- Stops a lock plug from being drawn out of its barrel with the key.
- Datum: the barrel's inner end face. The barrel is 16.9 mm across with a 13 mm bore.
- The plug, 12.95 mm across, has a groove 11.4 mm in diameter and 0.7 mm wide. It runs from 0.025 mm inside the barrel to 0.675 mm beyond its end. The flange at the plug's outer end then stands 0.075 mm off its seat in the barrel.
- A turning cam stands 0.8 mm from the face.
- The plug should float no more than about 0.15 mm along its axis.
- It goes on from the side, once plug and cam are in place, and must stay within the barrel's outline.
- Pull: up to 15 N as the key is withdrawn. The plug turns; the barrel doesn't.
- 400,000 a year.

There is 0.8 mm between barrel and cam, so the clip is 0.6 mm thick and leaves 0.2 mm for running. It also leaves 0.1 mm in the groove. Outward, the clip stops the plug after 0.675 - 0.6 = 0.075 mm; inward, the flange stops it after another 0.075 mm. The float is therefore 0.15 mm.

Mild steel DC01 strip is stamped as an open C, plated, pushed over the groove and squeezed shut. Soft steel stays where it is set; a hard ring would spring back. The price is that it can't be reused.

Once shut, it covers 260° with an 11.5 mm bore, so it turns freely on the 11.4 mm groove. The mouth is then 8.8 mm wide, too narrow for the groove to pass back through.

The outside is 16.6 mm, just within the barrel, and bears on the face all the way out from the 13 mm bore. A pull of 15 N shears it at less than 1 MPa.

The part in OpenSCAD (millimetres):

```openscad
// Clip. As squeezed shut in the plug's groove, open toward -y.
//
// The origin is on the clip's axis, at the middle of its thickness: 0.3 mm from
// the barrel's end face when the clip bears on it.

$fn = 96;

CLIP_D = 16.6;
CLIP_T = 0.6;
CLIP_GROOVE_D = 11.4;
CLIP_BORE_D = CLIP_GROOVE_D + 0.1;
CLIP_ARC = 260;

r_out = CLIP_D / 2;
r_in = CLIP_BORE_D / 2;

module clip() {
    rotate([0, 0, 90 - CLIP_ARC / 2])
        rotate_extrude(angle = CLIP_ARC)
            translate([r_in, -CLIP_T / 2])
                square([r_out - r_in, CLIP_T]);
}

clip();
```
